Please design the arm of a small forked crank. Two identical arms sit on one shaft, either side of a push rod's spherical bearing, and swing through 82° to raise a load.

From the shaft axis: the shaft is 20 mm with a 6 mm parallel key that stands 2.5 mm out of it. The key is 32 mm long with round ends, and is centred on the bearing. The crank pin is 15 mm, at 34 mm radius, opposite the key. The bearing's inner ring keeps the arms 12 mm apart. Beside it there are 16 mm free toward the motor and 15.5 mm on the other side, including whatever holds the pin.

The pair carries 60 N m, with up to 2.4 kN in the rod. At each end of the swing, one arm's flank must meet a fixed 12 mm pin that stands at 34 mm radius, 41.6° past the crank pin. The arms must not creep along the shaft. Dry, indoors. 600 a year.

Torque through the key sets the thickness. 60 N m at 10 mm radius is 6 kN. The arms are each 10 mm thick, but the key's outer 3 mm at each end is round, so its straight sides bear on 7 mm of each arm. Over two arms, with 2.5 mm of key height, the pressure is 171 MPa. At an end stop one arm may take it all, at 343 MPa. S355 yields at 355 MPa, which is only 3% more but enough, so the arm can be cut by laser from plain 10 mm plate, then reamed, broached and zinc plated. A forging would need dies for no gain.

The outline is a 20 mm radius round the shaft and a 15 mm radius round the pin, joined by straight flanks. The hub keeps 7.2 mm of steel outside the keyway. The same flanks are the stop faces: at the end of the swing, the flank lies within 0.05 mm of the fixed pin.

The keyway is 6 mm wide and reaches 12.8 mm from the axis, which leaves 0.3 mm over the key. An M5 hole above it takes a set screw that presses on the key and holds the arm along the shaft.

The model, in CadQuery:

```python
"""Crank web. The crank pin lies on -x, the keyway and its set screw on +x."""

from math import asin, cos, degrees, radians, sin
import cadquery as cq

LEAD_IN = 0.5
CRANK_R = 34
CRANK_T = 10
CRANK_HUB = 20
CRANK_EYE = 15
CRANK_SHAFT = 20
CRANK_PIN = 15
CRANK_KEY = 6


def polar(radius, angle):
    return radius * cos(radians(angle)), radius * sin(radians(angle))


WEB_LEAN = degrees(asin((CRANK_HUB - CRANK_EYE) / CRANK_R))

CRANK_KEYWAY = CRANK_SHAFT / 2 + 2.8  # DIN 6885

hub, eye = polar(CRANK_HUB, 90 + WEB_LEAN), polar(CRANK_EYE, 90 + WEB_LEAN)
web = (
    cq.Workplane("XY")
    .moveTo(*hub)
    .threePointArc((CRANK_HUB, 0), (hub[0], -hub[1]))
    .lineTo(eye[0] - CRANK_R, -eye[1])
    .threePointArc((-CRANK_R - CRANK_EYE, 0), (eye[0] - CRANK_R, eye[1]))
    .close()
    .extrude(CRANK_T / 2, both=True)
)

# Reamed or bored holes with a lead-in.
web = (
    web.faces(">Z")
    .workplane(origin=(0, 0, 0))
    .pushPoints([(0, 0)])
    .cskHole(CRANK_SHAFT, CRANK_SHAFT + 2 * LEAD_IN, 90)
    .pushPoints([(-CRANK_R, 0)])
    .cskHole(CRANK_PIN, CRANK_PIN + 2 * LEAD_IN, 90)
)

keyway = cq.Workplane("XY").box(CRANK_KEYWAY, CRANK_KEY, 2 * CRANK_T, centered=(False, True, True))
set_screw = cq.Workplane("YZ", origin=(CRANK_HUB, 0, 0)).circle(5 / 2).extrude(-CRANK_HUB / 2)

result = web.cut(keyway).cut(set_screw)
```
